The rotor of a small stepper motor needs its shaft. x = 0 is the stator's middle, positive toward the output.

- Two toothed steel packs, 8 mm long, each start 1.05 mm from x = 0. Their bores are 6.95 mm with a flat 2.95 mm from the axis. They are pressed on from opposite ends and must keep their angle to each other.
- Between them goes a brittle magnet ring, 2 mm thick, 8.2 mm bore, which must be centred and must not take the press force.
- Two bearings, 5 mm bore and 5 mm wide, have their inner faces at x = ±11. Their inner rings are 8.5 mm across.
- A pulley with a 5 mm bore sits at the front; the tip is at x = 40. Behind, there is room to x = -19.

The packs are ground on the shaft to run 0.05 mm from the stator. Loads: 20 N across the tip, 0.33 N m. Quantity: 200,000 a year.

I turn it from 303, which machines freely and does not rust at the bare output end, then grind the journals between 1.5 mm centres. The same centres serve for grinding the packs, so these run true to the bearings.

A collar 8 mm across and 2.1 mm long sits at x = 0. It stops both packs, centres the magnet and leaves it 0.1 mm for glue. The seats are 7 mm and knurled. One flat, 3 mm from the axis, runs along both; it is 0.05 mm tight in the packs and clocks them from the same line. Beyond the seats the shaft is 6.9 mm, which guides the packs on and ends as bearing shoulders.

The journals are 5.003 mm, a light press in the bearings. The output is 4.995 mm, so the pulley slides over it. The front bearing must pass it too. Its bore may be as small as 4.992 mm and the output, at h7, as large as 5.000 mm, so it slides or is up to 0.008 mm tight; a tight one is pressed by its inner ring all the way. The weakest section is the 4.7 mm relief at the front bearing's shoulder: 20 N at the tip bends it to about 48 MPa, well below the steel's yield.

CAD program (CadQuery, mm):

```python
"""Shaft. z = 0 is the rear end. Knurl and flat carry the torque; the knurl is not drawn, and raises crests to about 7.1 on the seats. The front bearing passes over the output end and grips its journal."""

from math import radians, tan
import cadquery as cq

SHAFT_D, SHAFT_OUT, SHAFT_PLAY = 5, 20, 0.005  # NEMA 17 shaft, h7; its tip from the mounting face
FRONT_L = 11
STACK_L = 18
CHAMFER = 0.3
RELIEF, RELIEF_W = 0.15, 0.3  # at the shaft's shoulders, for the sharp edge that seats there
MAGNET_T = 2
GLUE_T = 0.05
PACK_L = (STACK_L - MAGNET_T) / 2
SEAT_D = 7
SEAT_FLAT, FLAT_LEAD = 3, 0.2  # from the axis: one flat along both seats clocks the packs; it falls off beyond them
HUB_D, HUB_L, SEAT_LEAD = 6.9, 22, 0.3  # beyond the seats it guides the packs on, and its ends stop the bearings
STOP_D, STOP_L = 8, MAGNET_T + 2 * GLUE_T  # the collar between the seats: it stops both packs and keeps the press off the magnet
JOURNAL_D = SHAFT_D + 0.003  # k5: it takes 0.001 to 0.009 of the bearings' C3 clearance of 0.008 to 0.023
SHAFT_CHAMFER = 0.5
SHAFT_TAIL, CENTRE_D = 8.5, 1.5  # the end behind the stator, and the centres for grinding
BEARING_W = 5
SHAFT_L = SHAFT_TAIL + STACK_L + FRONT_L + SHAFT_OUT
SHAFT_MID = SHAFT_TAIL + STACK_L / 2
SEAT_END = STOP_L / 2 + PACK_L  # from the collar's middle
JOURNAL_END = SHAFT_MID + HUB_L / 2 + BEARING_W + SHAFT_CHAMFER


def turned(points):
    """A half section (radius, z) to revolve about the axis."""
    return cq.Workplane("XZ").polyline(points).close()


def hub_steps():
    """Radius and distance from the collar's middle, alike on both sides: collar, seat, guide, shoulder and the journal's relief."""
    stop, shoulder, seat_r, hub_r, r = STOP_L / 2, HUB_L / 2, SEAT_D / 2, HUB_D / 2, JOURNAL_D / 2
    return [(STOP_D / 2, stop), (seat_r - RELIEF, stop), (seat_r - RELIEF, stop + RELIEF_W), (seat_r, stop + 2 * RELIEF_W),
            (seat_r, SEAT_END), (hub_r, SEAT_END + SEAT_LEAD), (hub_r, shoulder - CHAMFER), (hub_r - CHAMFER, shoulder),
            (r - RELIEF, shoulder), (r - RELIEF, shoulder + RELIEF_W), (r, shoulder + 3 * RELIEF_W)]


r, out_r, centre_depth = JOURNAL_D / 2, (SHAFT_D - SHAFT_PLAY) / 2, CENTRE_D / 2 / tan(radians(30))
shaft = turned([(0, centre_depth), (CENTRE_D / 2, 0), (r - SHAFT_CHAMFER, 0), (r, SHAFT_CHAMFER),
                *((radius, SHAFT_MID - z) for radius, z in reversed(hub_steps())), *((radius, SHAFT_MID + z) for radius, z in hub_steps()),
                (r, JOURNAL_END), (out_r, JOURNAL_END + SEAT_LEAD),
                (out_r, SHAFT_L - SHAFT_CHAMFER), (out_r - SHAFT_CHAMFER, SHAFT_L), (CENTRE_D / 2, SHAFT_L), (0, SHAFT_L - centre_depth)]
               ).revolve(360, (0, 0, 0), (0, 1, 0))

half = [(SEAT_FLAT, SEAT_END), (SEAT_FLAT - FLAT_LEAD, HUB_L / 2), (STOP_D, HUB_L / 2)]
flat = (
    cq.Workplane("YZ")
    .polyline([*((y, SHAFT_MID + z) for y, z in reversed(half)), *((y, SHAFT_MID - z) for y, z in half)])
    .close()
    .extrude(STOP_D, both=True)
)

result = shaft.cut(flat)
```
